Each leg of a walking robot hangs on the output flange of its hip drive. This part ties that flange to the pelvis, between an upper and a lower plate. Two per robot, 100 a year.

Datum: the hip axis at the flange's face; x inboard, y rear, z up.
- Flange: 60 mm across, pilot 19.9 mm, 2 mm high, eight M5 threads on a 41 mm circle, two 5 mm pins at y = ±22.5, standing 5 mm proud.
- Upper plate: underside at z = 43. Lower plate: top at z = −37. Both have 4.5 mm holes at x = 5, y = −26, 0 and 26.
- Inboard, the waist drive's surface comes to x = 15; at the height of the hip axis it lies at x = 17.4.
- A 5 mm cable leaves through the hip's hollow axis and turns to the rear, with its middle at x = 13 and a bend radius of 16 mm.
- Torque about the hip axis: 137 N m peak, reversing at every step.

A plain block, 80 mm high, 72 mm wide and 10 mm thick, fills the gap between the two plates. I mill it from 7075, because its threads carry every step.

The thickness follows from two neighbours. The M4 screws from the plates enter the edges at x = 5, so 10 mm puts them in the middle. And at the hip axis the waist drive leaves 7.4 mm beyond the inner face, through which the cable runs to the rear. M5 heads standing there would leave it only 1.1 mm on each side. They are therefore sunk by their full 5 mm, and 5 mm stays under them.

Peak torque pushes the plates apart fore and aft with 137 / 0.08 = 1.7 kN at each edge. Three M4 at 4.5 N m pull about 5.6 kN each and hold 0.15 × 3 × 5.6 = 2.5 kN by friction.

At the flange, eight M5 at 9 N m hold 0.15 × 8 × 9 kN × 20.5 mm = 221 N m. The two pins back them up, with 0.02 mm of play. The 20 mm pilot bore also lets the cable out. The cable bends about x = −3, y = 16, and its inner side runs 13.5 mm from there. A square inner edge on the bore would reach out to √(13² + 6²) = 14.3 mm, 0.8 mm into the cable, and chafe it as the hip swings. I round that edge with a 4 mm radius: it then reaches √(9² + 2²) + 4 = 13.2 mm and leaves the cable 0.3 mm.

CAD program (CadQuery, mm):

```python
"""Pelvis cheek. The origin is the brief's, but here x points up and z outboard: the block lies from z = -10 to the flange's face at z = 0."""

import cadquery as cq

HIP_Z = 988
WAIST_Z = 1039
DOWEL_PLAY = 0.02
GAP = 1  # between two links at a module
WAIST_RING_T = 7
CHEEK_T = 10
CHEEK_HALF = 36
CHEEK_SCREWS = (-26, 0, 26)
CHEEK_EDGE_R = 4  # on the pilot bore's inner edge, round which the cable turns to the rear
PELVIS_FLOOR_Z = 946
PELVIS_FLOOR_T = 5

# the hip module's output flange
PILOT_D = 20
DOWEL_D = 5
DOWEL_Y = 22.5
OUTPUT_COUNT = 8
OUTPUT_PCD = 41
OUTPUT_CLEAR = 5.5
OUTPUT_SINK = 9.2
SUNK_GRIP = 9 - 4  # what is left of a pad under sunk heads

# M4 threads in the edges
THREAD_D = 4
THREAD_DRILL = 3.3
THREAD_PITCH = 0.7
THREAD_DEPTH = 8.5


def tapped(x, way):
    """Blind threads from x, along the x axis if way is positive; the drill goes two pitches further."""
    plane = cq.Workplane("YZ", origin=(x, 0, 0)).pushPoints(edge)
    thread = plane.circle(THREAD_D / 2).extrude(way * THREAD_DEPTH)
    drill = plane.circle(THREAD_DRILL / 2).extrude(way * (THREAD_DEPTH + 2 * THREAD_PITCH))
    return thread.union(drill)


top, bottom = WAIST_Z - (GAP + WAIST_RING_T) - HIP_Z, PELVIS_FLOOR_Z + PELVIS_FLOOR_T - HIP_Z
edge = [(y, -CHEEK_T / 2) for y in CHEEK_SCREWS]

# the block with the pilot bore, which the cable passes
cheek = (
    cq.Workplane("XY")
    .box(top - bottom, 2 * CHEEK_HALF, CHEEK_T, centered=(False, True, False))
    .translate((bottom, 0, -CHEEK_T))
    .faces("<Z").workplane(origin=(0, 0, 0))
    .hole(PILOT_D)
    .faces("<Z").edges("%CIRCLE").fillet(CHEEK_EDGE_R)
)

# the two dowels, and the screws into the output flange with their heads sunk
cheek = (
    cheek.faces("<Z").workplane(origin=(0, 0, 0))
    .pushPoints([(0, DOWEL_Y), (0, -DOWEL_Y)])
    .hole(DOWEL_D + DOWEL_PLAY)
    .faces("<Z").workplane(origin=(0, 0, 0))
    .polarArray(OUTPUT_PCD / 2, 180 / OUTPUT_COUNT, 360, OUTPUT_COUNT)
    .cboreHole(OUTPUT_CLEAR, OUTPUT_SINK, CHEEK_T - SUNK_GRIP)
)

cheek = cheek.cut(tapped(top, -1)).cut(tapped(bottom, 1))

result = cheek
```
